On the table of a marking machine, nameplates and small parts are pushed back against a stop, and the operator sets its place for each job. Design that stop. Two M5 button-head screws hold it, standing in the table 76 mm apart along the stop. Its locating face should move at least 8 mm forward and 8 mm back from a middle place 20 mm in front of the screws' line. Nameplates 0.5 mm thick must not lift under the needle's blows. The needle unit's nose passes over the stop, 16 mm above the needle's tip, while the tip works close to the plate, 1.5 mm above it between blows. The 4 mm needle can travel back until its axis is 25 mm in front of the screws' line. The yearly need is 300.

The nose passes low, so the stop is a flat strip: 3 mm of S235, laser-cut to 130 x 40 mm and painted. With the screw heads it stands less than 6 mm above the table.

Two slots, 24 x 5.5 mm, run across the strip. On 5 mm screws they give 9.5 mm of movement each way, and 8 mm of metal remains between each slot's end and the edge. At the front only 1 mm of that keeps the full 3 mm thickness, because the rest is milled down for the needle.

The nose clears the strip, but the needle wouldn't clear its full height: over a 0.5 mm plate its tip travels 2 mm above the table, and the sheet is 3 mm thick. Set more than 3 mm forward of its middle place, the strip stands in the needle's travel, and at the slots' end its face is 4.5 mm past the needle's rearmost axis. With the needle's radius of 2 mm that makes 6.5 mm, so I mill the front 7 mm of the strip down to a height of 1.5 mm. Between blows the tip then passes 0.4 mm above it, with 0.1 mm allowed for a pinched plate that lifts the edge. A blow there would still land on the strip, so for such a job the rear limit of the marking field must be set at least 3 mm in front of the strip before the machine runs.

A bare edge would locate a thin plate but not hold it down. I mill a rebate under the front edge, 3 mm wide and 0.4 mm high. A 0.5 mm nameplate slid into it stands 0.1 mm proud, so tightening the two screws pinches it against the table. Thicker parts simply rest against the face above, which is 1.1 mm high.

CAD program (build123d, mm):

```python
"""Rear fence."""

from build123d import *

CLEAR = {3: 3.4, 4: 4.5, 5: 5.5, 6: 6.6, 8: 9.0}
FENCE_T = 3
FENCE_LIP = (3, 0.4)  # a rebate under the rear fence's edge, which locates a tag and pinches it
FENCE_STEP = (7, 1.5)  # the rear fence's front is milled down to this height, so that the needle travels over it
REAR_FENCE = (130, 40)
REAR_FENCE_SLOTS = [(-38, 0), (38, 0)]


def slab(x, y, z, mode=Mode.ADD):
    with Locations((sum(x) / 2, sum(y) / 2, sum(z) / 2)):
        Box(abs(x[1] - x[0]), abs(y[1] - y[0]), abs(z[1] - z[0]), mode=mode)


def both(size):
    return (-size / 2, size / 2)


def rounded(size, radius, z, at=(0, 0), mode=Mode.ADD, taper=0):
    with BuildSketch(Plane.XY.offset(z[0])) as outline:
        with Locations(at):
            RectangleRounded(size[0], size[1], radius)
    extrude(outline.sketch, z[1] - z[0], taper=taper, mode=mode)


def obround(size, z, at=(0, 0), angle=0, mode=Mode.ADD):
    with BuildSketch(Plane.XY.offset(z[0])) as outline:
        with Locations(at):
            SlotOverall(size[0], size[1], rotation=angle)
    extrude(outline.sketch, z[1] - z[0], mode=mode)


def fence(size, slots, slot_length, angle):
    """The slots run across the face that locates the work."""
    with BuildPart() as strip:
        rounded(size, 1.5, (0, FENCE_T))
        for at in slots:
            obround((slot_length, CLEAR[5]), (0, FENCE_T), at, angle, Mode.SUBTRACT)  # slots
    return strip.part


def rear_fence_blank():
    return fence(REAR_FENCE, REAR_FENCE_SLOTS, 24, 90)


edge = -REAR_FENCE[1] / 2
with BuildPart() as strip:
    add(rear_fence_blank())
    slab(both(REAR_FENCE[0]), (edge, edge + FENCE_LIP[0]), (0, FENCE_LIP[1]), Mode.SUBTRACT)
    slab(both(REAR_FENCE[0]), (edge, edge + FENCE_STEP[0]), (FENCE_STEP[1], FENCE_T), Mode.SUBTRACT)

result = strip.part
```
